This body section joins a motor's stator to its brake; 5,000 a year, splash-proof. Datum: the stator's end face, z rearward, y up from the axis.

Stator: 35 bore to centre in; M3 screws at (25, 15.8) and every 90°, 9.1 deep; octagonal coil ends and board, 50.7 across flats, to z = 9.2; wire loops to 24. Bearing 22 x 7 from z = 2, held both ways, 115 N.

Brake: face at z = 32.5, pilot 23 x 2, M2.5 screws at radius 21.5 on the diagonals, leads in a 6.3 sleeve at y = 19.3. Its housing: joint at z = 28, bore 50, O-ring 47.5 x 1.5, M3 screws at (±24, ±15), 8.3 deep, 2 mm dowel at (14, −25).

D-sub on top at z = 18.7: seat y = 27.6, cut-out 20.5 x 11.4, M3 studs 25 apart.

Outline: 56.4 square, corner grooves with walls at 19.2.

So many pockets round one bearing call for a casting: aluminium A380, die-cast, then turned from both sides so that the seats run true, and drilled and tapped.

The bearing hub stands in an octagonal pocket, about 52 across at its mouth, left as cast with 3° of draft. Four ribs on the hub, 4 wide, are turned to 34.98 and reach 1.2 mm into the stator to centre there; the wires pass between them. The bearing sits against a shoulder at z = 9, and a groove of 23 just ahead of it takes a snap ring.

Behind, a 49.95 spigot carries the O-ring's groove and ends in the brake's face. Four wells hollow it out to 3 mm floors. The 7 mm bars left between them lie on the diagonals and take the brake's screws. The side walls lean by 0.6°, so the D-sub gets a flat milled seat for its seal.

The model, in CadQuery:

```python
"""Rear bell."""

from math import cos, radians, sin, sqrt, tan
import cadquery as cq

FRAME = 56.4
GROOVE_WALL, GROOVE_R, EDGE_R = 19.2, 5.5, 2  # the corner grooves clear the mounting screws
FRONT_L = 11.5
STACK_L = 32
REAR_L = 28
REAR_AT = FRONT_L + STACK_L
QUARTERS = (0, 90, 180, 270)
STOCK = 0.6  # on faces that are machined
SIDE_DRAFT = 0.6
CORE_DRAFT, SHORT_DRAFT = 1.5, 3
WALL, CAST_R = 3, 1
LEAD_IN = 0.3
TIE_OUT = 25
TIE_ASIDE = 15.8
TIE_THREAD = 10.5
LOBE_OUT, LOBE_ASIDE = 24, 15  # the housing's screws lie in the side walls
HOUSING_THREAD = 9.5
DOWEL_D = 2
DOWEL_IN = 5
HOUSING_DOWEL = (14, -25)
DOWEL_DRILL_D = 1.85
PITCH = {2: 0.4, 2.5: 0.45, 3: 0.5, 12: 1}
DRILL_PAST, DRILL_ANGLE = 2, 140
POLES = 8
BORE_D = 35
SHOE_R = 19.1
YOKE_CORNER_R = 3
BEARING_D = 22
BEARING_W = 7
REAR_SEAT_Z = 2  # the bearing's front face, in the rear bell
RING_GROOVE_D = 23
RING_GROOVE_W = 1.1
CENTRE_D, CENTRE_L, CENTRE_RELIEF = BORE_D - 0.02, 1.2, 0.25
POCKET_R = 26
POCKET_DRAFT = 3
HUB_D, RIB_W, BOSS_W = 27.4, 4, 7
REAR_HOLE_D, WELL_D = 16.6, 44
SPIGOT_D, SPIGOT_PLAY, SPIGOT_L = 50, 0.05, 4.5
SEAL_Z, SEAL_GROOVE_W, SEAL_GROOVE_D = 1.3, 2, 47.6
BRAKE_SCREW_R = 21.5
BRAKE_SCREW_D = 2.5
BRAKE_PILOT_D, BRAKE_PILOT_L = 23, 2
LEAD_HOLE_D = 6.2
LEAD_HOLE_Y = 19.3
SLEEVE_L = 4
DSUB_AT, DSUB_SEAT = 62.2, 27.6  # a flat seat is milled in the drafted wall
PAD_W = 17.2
POST_PITCH = 25
DSUB_BACK = 4.2
OPENING_L, OPENING_W, OPENING_R = 20.5, 11.4, 3  # the panel cut-out for shell size E
HEX_STUD_L = 6


def polar(radius, angle):
    return radius * cos(radians(angle)), radius * sin(radians(angle))


def turned(x, y, angle):
    return x * cos(radians(angle)) - y * sin(radians(angle)), x * sin(radians(angle)) + y * cos(radians(angle))


def lean(height, angle):
    return height * tan(radians(angle))


TIE_HOLES = [turned(TIE_OUT, TIE_ASIDE, a) for a in QUARTERS]
HOUSING_HOLES = [(i * LOBE_OUT, j * LOBE_ASIDE) for i, j in ((1, 1), (-1, 1), (-1, -1), (1, -1))]
BRAKE_HOLES = [polar(BRAKE_SCREW_R, 45 + a) for a in QUARTERS]


def revolved(points):
    """A half section through the axis, from (radius, z) corners, turned round the axis."""
    return cq.Workplane("XZ").polyline(points).close().revolve(360, (0, 0, 0), (0, 1, 0))


def drafted(section, start, end, angle):
    """The section at height start, narrowing by the draft angle toward end; section(inset) draws it."""
    run = lean(abs(end - start), angle)
    sketches = [section(inset).moved(cq.Location((0, 0, z))) for inset, z in ((0, start), (run, end))]
    return cq.Workplane().placeSketch(*sketches).loft(ruled=True)


def bore(d, depth, chamfer=LEAD_IN):
    """The room of a hole that enters at z = 0 and runs along +z, with its lead-in."""
    return revolved([(0, 0), (d / 2 + chamfer, 0), (d / 2, chamfer), (d / 2, depth), (0, depth)])


def tapped(d, thread):
    """The room of a blind tapped hole, with the drill's run-on and point."""
    core, end = (d - PITCH[d]) / 2, thread + DRILL_PAST
    corners = [(0, 0), (d / 2 + LEAD_IN, 0), (d / 2, LEAD_IN), (d / 2, thread), (core, thread), (core, end), (0, end + lean(core, 90 - DRILL_ANGLE / 2))]
    return revolved(corners)


def dowel_seat():
    """The room of a dowel's reamed hole; the dowel stops on the drilled run-on."""
    r, core, end = DOWEL_D / 2, DOWEL_DRILL_D / 2, DOWEL_IN + DRILL_PAST / 2
    corners = [(0, 0), (r + LEAD_IN, 0), (r, LEAD_IN), (r, DOWEL_IN), (core, DOWEL_IN), (core, end), (0, end + lean(core, 90 - DRILL_ANGLE / 2))]
    return revolved(corners)


def forward(x, y, z):
    """Turns a feature round at height z, to face the front."""
    return cq.Location((x, y, z), (0, 180, 0))


def placed(tool, locations):
    """The tool at each of the locations."""
    return cq.Compound.makeCompound([tool.val().moved(location) for location in locations])


def polygon(points):
    return cq.Sketch().face(cq.Wire.makePolygon(points, close=True))


def rounded_cross(cross, core, tip_r, root_r):
    """The cross with its outermost corners rounded to tip_r and those inside the core to root_r."""
    roots = cq.selectors.BoxSelector((-core, -core, -1), (core, core, 1))
    cross = cross.vertices(">X or <X or >Y or <Y").fillet(tip_r).reset()
    return cross.vertices(roots).fillet(root_r).reset()


def outline(inset=0.0):
    """The body's cross section: a square with four rounded corner grooves."""
    side, wall = FRAME / 2 - inset, GROOVE_WALL - inset
    corners = [turned(x, y, a) for a in QUARTERS for x, y in ((side, -wall), (side, wall), (wall, wall))]
    return rounded_cross(polygon(corners), wall + GROOVE_R, EDGE_R - inset, GROOVE_R + inset)


def octagon(inset=0.0):
    radius = (POCKET_R - inset) / cos(radians(180 / POLES))
    corners = [polar(radius, (i + 0.5) * 360 / POLES) for i in range(POLES)]
    return polygon(corners).vertices().fillet(YOKE_CORNER_R - inset).reset()


def well(inset=0.0):
    """One of the wells, between two bars at 45 degrees."""
    apex = (BOSS_W / 2 + inset) * sqrt(2)
    return (
        polygon([(0, apex), (FRAME, apex + FRAME), (-FRAME, apex + FRAME)])
        .circle(WELL_D / 2 - inset, mode="i")
        .circle(HUB_D / 2 + WALL / 2 + inset, mode="s")
        .vertices()
        .fillet(2 * CAST_R - inset)
        .reset()
    )


def spigot(z):
    """The contour of a spigot on the joint face at z, from its root to its end, with the O-ring's groove."""
    r, groove, end = (SPIGOT_D - SPIGOT_PLAY) / 2, z + SEAL_Z, z + SPIGOT_L
    return [(r, z), (r, groove), (SEAL_GROOVE_D / 2, groove), (SEAL_GROOVE_D / 2, groove + SEAL_GROOVE_W), (r, groove + SEAL_GROOVE_W), (r, end - LEAD_IN), (r - LEAD_IN, end)]


def centring(face, way):
    """The turned contour of a bell's centring ribs, from the joint face to the mouth of the bearing seat; way points into the stator."""
    r, root, top = CENTRE_D / 2, face - way * CENTRE_RELIEF, face + way * CENTRE_L
    return [(FRAME, face), (SHOE_R, face), (SHOE_R, root), (r, root), (r, top - way * LEAD_IN), (r - LEAD_IN, top), (BEARING_D / 2 + LEAD_IN, top), (BEARING_D / 2, top - way * LEAD_IN)]


def ribbed_hub(floor, top):
    """A bearing hub; its four ribs centre in the stator and leave room between them for the wires."""
    run = lean(abs(floor - top), CORE_DRAFT)

    def section(inset):
        grown = run - inset
        rib, hub_r, tip_r = RIB_W / 2 + grown, HUB_D / 2 + grown, CENTRE_D / 2 + STOCK + grown
        root, tip = sqrt(hub_r**2 - rib**2), sqrt(tip_r**2 - rib**2)
        profile = cq.Workplane().moveTo(root, -rib)
        for a in QUARTERS:
            profile = (
                profile.lineTo(*turned(tip, -rib, a))
                .threePointArc(polar(tip_r, a), turned(tip, rib, a))
                .lineTo(*turned(root, rib, a))
                .threePointArc(polar(hub_r, a + 45), turned(root, -rib, a + 90))
            )
        cross = cq.Sketch().face(profile.close().val())
        return rounded_cross(cross, hub_r, CAST_R / 2 + run - inset, CAST_R / 2 + run + inset)

    return drafted(section, floor, top, CORE_DRAFT).rotate((0, 0, 0), (0, 0, 1), 45)


def cast_rear_bell():
    top, end = -CENTRE_L - STOCK, REAR_L + SPIGOT_L + STOCK
    floor, well_floor, shoulder = REAR_L - WALL, REAR_L + SPIGOT_L - WALL, REAR_SEAT_Z + BEARING_W - STOCK
    bell = drafted(outline, -STOCK, REAR_L + STOCK, SIDE_DRAFT)
    bell = bell.union(cq.Workplane(origin=(0, 0, REAR_L)).circle(SPIGOT_D / 2 + STOCK).extrude(end - REAR_L))
    # Room for the coils' ends and the wiring
    bell = bell.cut(drafted(octagon, -STOCK, floor, POCKET_DRAFT).faces(">Z").edges().fillet(CAST_R))
    # Four wells under the spigot; the bars between them take the brake's screws
    room = drafted(well, floor, well_floor, SHORT_DRAFT).faces(">Z").edges().fillet(CAST_R)
    for angle in QUARTERS:
        bell = bell.cut(room.rotate((0, 0, 0), (0, 0, 1), angle))
    bell = bell.union(ribbed_hub(floor, top))
    # Cored shaft hole, and room for the bearing seat
    seat, hole = BEARING_D / 2 - STOCK / 2, REAR_HOLE_D / 2
    front = [(0, top), (seat, top), (seat - lean(shoulder - top, CORE_DRAFT), shoulder), (hole, shoulder)]
    rear = [(hole + lean(end - shoulder, CORE_DRAFT), end), (0, end)]
    return bell.cut(revolved(front + rear))


end, seat, shoulder = REAR_L + SPIGOT_L, BEARING_D / 2, REAR_SEAT_Z + BEARING_W
groove, pilot, plug = REAR_SEAT_Z - RING_GROOVE_W, BRAKE_PILOT_D / 2, DSUB_AT - REAR_AT
# Turned: joint faces, centring ribs, bearing seat with its groove, spigot, the brake's face and pilot
front = [*centring(0, -1), (seat, groove), (RING_GROOVE_D / 2, groove), (RING_GROOVE_D / 2, REAR_SEAT_Z), (seat, REAR_SEAT_Z), (seat, shoulder), (0, shoulder)]
rear = [(0, end - BRAKE_PILOT_L - LEAD_IN), (pilot, end - BRAKE_PILOT_L - LEAD_IN), (pilot, end - LEAD_IN), (pilot + LEAD_IN, end), *spigot(REAR_L)[::-1], (FRAME, REAR_L)]
bell = cast_rear_bell().intersect(revolved(front + rear))
bell = (
    bell.cut(placed(tapped(3, TIE_THREAD), [cq.Location((x, y, 0)) for x, y in TIE_HOLES]))
    .cut(placed(tapped(3, HOUSING_THREAD), [forward(x, y, REAR_L) for x, y in HOUSING_HOLES]))
    .cut(placed(dowel_seat(), [forward(*HOUSING_DOWEL, REAR_L)]))
    .cut(placed(bore(BRAKE_SCREW_D, end - REAR_L + WALL + CAST_R), [forward(x, y, end) for x, y in BRAKE_HOLES]))
    .cut(placed(bore(LEAD_HOLE_D, SLEEVE_L), [forward(0, LEAD_HOLE_Y, end)]))
)
# Seat, opening and post holes of the D-sub
pad = cq.Workplane().box(FRAME, WALL, REAR_L, centered=(True, False, False)).translate((0, DSUB_SEAT, plug - PAD_W / 2 - LEAD_IN))
opening = (
    cq.Workplane("XZ", origin=(0, DSUB_SEAT, plug))
    .rect(OPENING_L, OPENING_W)
    .extrude(DSUB_BACK + CAST_R)
    .edges("|Y")
    .fillet(OPENING_R)
)
posts = [cq.Location((i * POST_PITCH / 2, DSUB_SEAT, plug), (90, 0, 0)) for i in (1, -1)]
bell = bell.cut(pad).cut(opening).cut(placed(bore(3, HEX_STUD_L + CAST_R), posts))

result = bell
```
